A motor beside a robot's main joint drives the hollow input of its reducer through this gear. Heights are measured up from the input's end face.

- Input: 80 mm outside, 48 mm bore, six M5 threads 10 mm deep on a 62 mm circle. It alone locates the gear.
- Pinion: module 2, 44 teeth, 20° pressure angle, 112 mm from the axis, teeth from 3 to 20 mm. It is lowered in from above, unseen.
- Support bearing 80 × 100 × 10 mm from 23 to 33 mm, free to slide in its housing.
- A fixed tube 45 mm across stands in the middle.
- Housing bore: 148 mm up to the bearing.
- The pinion brings up to 28.5 N m, in both directions; the gear turns at up to 2,630 rpm in grease.
- Play here becomes error at the tool, so it must not grow with wear.
- 400 needed a year.

A centre distance of 112 mm at module 2 needs 112 teeth in all, so this gear has 68. Its 140 mm tip circle leaves 4 mm to the housing.

Peak tooth force is 28.5 / 0.044 = 650 N, low for teeth 16 mm wide. Hardness is there against wear, because worn flanks mean play. Hence 16MnCr5: turned, hobbed, case hardened, then ground on the pilot and the bearing seat.

A recess 80 mm across and 4 mm deep slips over the input's end and centres the gear. The 48 mm bore continues the input's and clears the fixed tube by 1.5 mm. A shoulder 85 mm across sets the bearing at 23 mm. Its seat is 80.01 mm, tight on the inner ring, while the outer ring can slide.

The six M5 heads sink 11 mm into the top, so nothing stands above the bearing. The teeth have a 2 mm chamfer on their upper ends, where the pinion arrives.

CAD program (build123d, mm):

```python
"""Centre gear."""

import math
from typing import NamedTuple
from build123d import *

Z = Vector(0, 0, 1)
DOWN = (Align.CENTER, Align.CENTER, Align.MAX)
CENTRE = [(0, 0)]


def polar(radius, angle):
    return radius * math.cos(math.radians(angle)), radius * math.sin(math.radians(angle))


def ring(diameter, count, start=0):
    return [polar(diameter / 2, start + 360 * k / count) for k in range(count)]


def on(frame, plane):
    return Plane(frame * plane.location)


def xyz(vector):
    return [round(v, 4) for v in vector]


PITCH = {3: 0.5, 4: 0.7, 5: 0.8, 6: 1, 8: 1.25, 10: 1.5, 12: 1.75, 16: 2}
CLEARANCE = {3: 3.4, 4: 4.5, 5: 5.5, 6: 6.6, 8: 9, 10: 11, 12: 13.5, 16: 17.5}
COUNTERBORE = {3: 6, 4: 8, 5: 9.5, 6: 11, 8: 14, 10: 17.5, 12: 20}
LEAD = 0.8
PIN_SLOT = (0.05, 2)  # what the slot for the dowel of a main reducer is wider than the dowel, and the length of its flanks


class Holes(NamedTuple):
    """Holes that start in a face, whose normal points out of the metal."""
    face: Plane
    spots: list
    d: float
    depth: float
    tapped: bool = False
    through: bool = False
    fine: float = 0  # pitch of a fine thread

    @property
    def pitch(self):
        return self.fine or PITCH[self.d]

    @property
    def core(self):
        return round(self.d - self.pitch, 1)

    def within(self, frame):
        return self._replace(face=on(frame.inverse(), self.face))

    def places(self, lift=0):
        return [self.face.location * Pos(x, y, lift) for x, y in self.spots]

    @property
    def drilled(self):
        return self.depth + (3 * self.pitch if self.tapped and not self.through else 0)

    def threads(self):
        return [{"male": False, "d": self.d, "pitch": self.pitch, "from": xyz(a.position), "to": xyz(b.position)} for a, b in zip(self.places(), self.places(-self.depth))]


class Bolts(NamedTuple):
    """Socket screws of grade 12.9, set with threadlocker, across a joint face whose normal points to their heads."""
    face: Plane
    spots: list
    d: int
    length: int
    grip: float
    sunk: float = 0  # depth of the counterbores
    wall: float = 0  # thickness of the tapped piece, where the threads go through it
    pin: tuple = ()  # the dowel that clocks the joint: place, diameter, length

    def places(self):
        return [self.face.location * Pos(x, y, self.grip) for x, y in self.spots]

    def tapped(self, frame=Location()):
        depth = self.wall or math.ceil(self.length - self.grip + 1.5 * PITCH[self.d])
        return Holes(self.face, self.spots, self.d, depth, True, bool(self.wall)).within(frame)

    def clear(self, frame=Location()):
        return Holes(self.face.offset(self.grip + self.sunk), self.spots, CLEARANCE[self.d], self.grip + self.sunk, through=True).within(frame)

    def counterbores(self, frame=Location()):
        return Holes(self.face.offset(self.grip + self.sunk), self.spots, COUNTERBORE[self.d], self.sunk).within(frame)

    def pin_place(self):
        return self.face.location * Pos(*self.pin[0], -self.pin[2] / 2)

    def pin_seat(self, frame=Location()):
        """The dowel's hole in the tapped piece."""
        spot, d, length = self.pin
        return Holes(self.face, [spot], d, length / 2 + 2).within(frame)

    def pin_hole(self, frame=Location()):
        """Its hole in the other piece."""
        spot, d, length = self.pin
        face = Plane(self.face.location * Pos(*spot) * Rot(180, 0, 0))
        return Holes(face, CENTRE, d, length / 2 + 2, through=length / 2 + 2 >= self.grip + self.sunk).within(frame)

    def pin_slot(self, frame=Location()):
        """In place of that hole, a slot that points to the axis, so that the pilot alone centres and the dowel only clocks: its floor and its depth."""
        (spot, d, _), (play, flank), depth = self.pin, PIN_SLOT, self.pin_hole().depth
        ends = [Vector(spot) + Vector(spot).normalized() * way * flank / 2 for way in (1, -1)]
        return slot(on(frame.inverse(), self.face).offset(depth), ends, d + play), depth


def drill(*patterns):
    for holes in patterns:
        with Locations(*holes.places()):
            Cylinder(holes.d / 2, holes.depth, align=DOWN, mode=Mode.SUBTRACT)
            if holes.drilled > holes.depth:
                Cylinder(holes.core / 2, holes.drilled, align=DOWN, mode=Mode.SUBTRACT)


def turned(profile, plane=Plane.XY, mode=Mode.ADD):
    """Revolves (radius, height) points about the plane's normal."""
    with BuildSketch(Plane(plane.origin, plane.x_dir, -plane.y_dir)) as section:
        Polygon(*profile, align=None)
    revolve(section.sketch, Axis(plane.origin, plane.z_dir), mode=mode)


def slot(plane, ends, width):
    """A sketch with round ends about two (x, y) points."""
    with BuildSketch(plane) as shape:
        SlotCenterPoint(sum(map(Vector, ends), Vector()) / 2, ends[0], width)
    return shape.sketch


def rod(steps, chamfers=(LEAD, LEAD)):
    """The outside of a turned piece, from (diameter, from, to) steps, with a chamfer at each end."""
    points = [p for d, a, b in steps for p in ((d / 2, a), (d / 2, b))]
    (r0, z0), (r1, z1), (c0, c1) = points[0], points[-1], chamfers
    return [*([(r0 - c0, z0), (r0, z0 + c0)] if c0 else points[:1]), *points[1:-1], *([(r1, z1 - c1), (r1 - c1, z1)] if c1 else points[-1:])]


def hole(steps, chamfers=(LEAD, LEAD)):
    """The inside of a turned piece, likewise."""
    points = [p for d, a, b in steps for p in ((d / 2, a), (d / 2, b))]
    (r0, z0), (r1, z1), (c0, c1) = points[0], points[-1], chamfers
    return [*([(r0 + c0, z0), (r0, z0 + c0)] if c0 else points[:1]), *points[1:-1], *([(r1, z1 - c1), (r1 + c1, z1)] if c1 else points[-1:])]


def tube(outside, inside=None):
    turned([*outside, *(reversed(inside) if inside else [(0, outside[-1][1]), (0, outside[0][1])])])


J1_INPUT = (80, 24, 48)  # hollow input: diameter and depth of its end, bore
J1_INPUT_SPOTS = ring(62, 6)


class Gear(NamedTuple):
    module: float
    teeth: int
    low: float
    high: float

    @property
    def tip(self):
        return self.module * (self.teeth + 2)

    @property
    def backlash(self):
        return 0.05 * self.module


TURRET_Z = 509


def teeth(gear):
    """Cuts 20 degree involute teeth into the blank; one tooth stands on the x axis."""
    m, n = gear.module, gear.teeth
    pitch, root = m * n / 2, m * (n / 2 - 1.25)
    base = pitch * math.cos(math.radians(20))
    involute = lambda r: math.tan(a := math.acos(min(base / r, 1))) - a
    half = lambda r: math.degrees((math.pi * m / 2 - gear.backlash) / 2 / pitch + involute(pitch) - involute(r))
    flank = [root + 0.38 * m, pitch, gear.tip / 2 + 0.1]
    with BuildSketch() as gap:
        with BuildLine():
            for side in (1, -1):
                points = [polar(r, side * (180 / n - half(r))) for r in flank]
                ThreePointArc(*points)
                ThreePointArc(points[0], polar(root + 0.1 * m, side * 0.68 * (180 / n - half(flank[0]))), (root, 0))
            Line(points[2], (points[2][0], -points[2][1]))
        make_face()
    with BuildSketch(Plane.XY.offset(gear.low)) as gaps:
        with PolarLocations(0, n, 180 / n):
            add(gap.sketch)
    extrude(gaps.sketch, gear.high - gear.low, dir=Z, mode=Mode.SUBTRACT)


J1_GEAR_Z = TURRET_Z + J1_INPUT[1]
J1_GEAR = Gear(2, 68, 3, 19)
J1_MOTOR_ANGLE = 104
GEAR_BEARING = (80, 100, 10)
GEAR_BEARING_Z = 556
GEAR_SEAT_D = GEAR_BEARING[0] + 0.01  # k5: only the inner ring, which turns, is tight; the outer ring slides into an H7 bore
TOOTH_LEAD = 2  # chamfer on the ends of the teeth that meet first when a pair is put together
CENTRE_GEAR = Pos(0, 0, J1_GEAR_Z) * Rot(0, 0, J1_MOTOR_ANGLE)
CENTRE_GEAR_TOP = GEAR_BEARING_Z + GEAR_BEARING[2] - J1_GEAR_Z
CENTRE_GEAR_OUT = [*rod([(92, -4, J1_GEAR.low), (J1_GEAR.tip, J1_GEAR.low, J1_GEAR.high)], (LEAD, TOOTH_LEAD)),
                   *rod([(85, J1_GEAR.high, GEAR_BEARING_Z - J1_GEAR_Z), (GEAR_SEAT_D, GEAR_BEARING_Z - J1_GEAR_Z, CENTRE_GEAR_TOP)], (0, LEAD))]
CENTRE_GEAR_IN = hole([(J1_INPUT[0], -4, 0), (J1_INPUT[2], 0, CENTRE_GEAR_TOP)])
CENTRE_GEAR_BOLTS = Bolts(Plane(CENTRE_GEAR), J1_INPUT_SPOTS, 5, 30, 22, CENTRE_GEAR_TOP - 22)

with BuildPart() as gear:
    tube(CENTRE_GEAR_OUT, CENTRE_GEAR_IN)
    teeth(J1_GEAR)
    drill(CENTRE_GEAR_BOLTS.clear(CENTRE_GEAR), CENTRE_GEAR_BOLTS.counterbores(CENTRE_GEAR))

result = gear.part
```
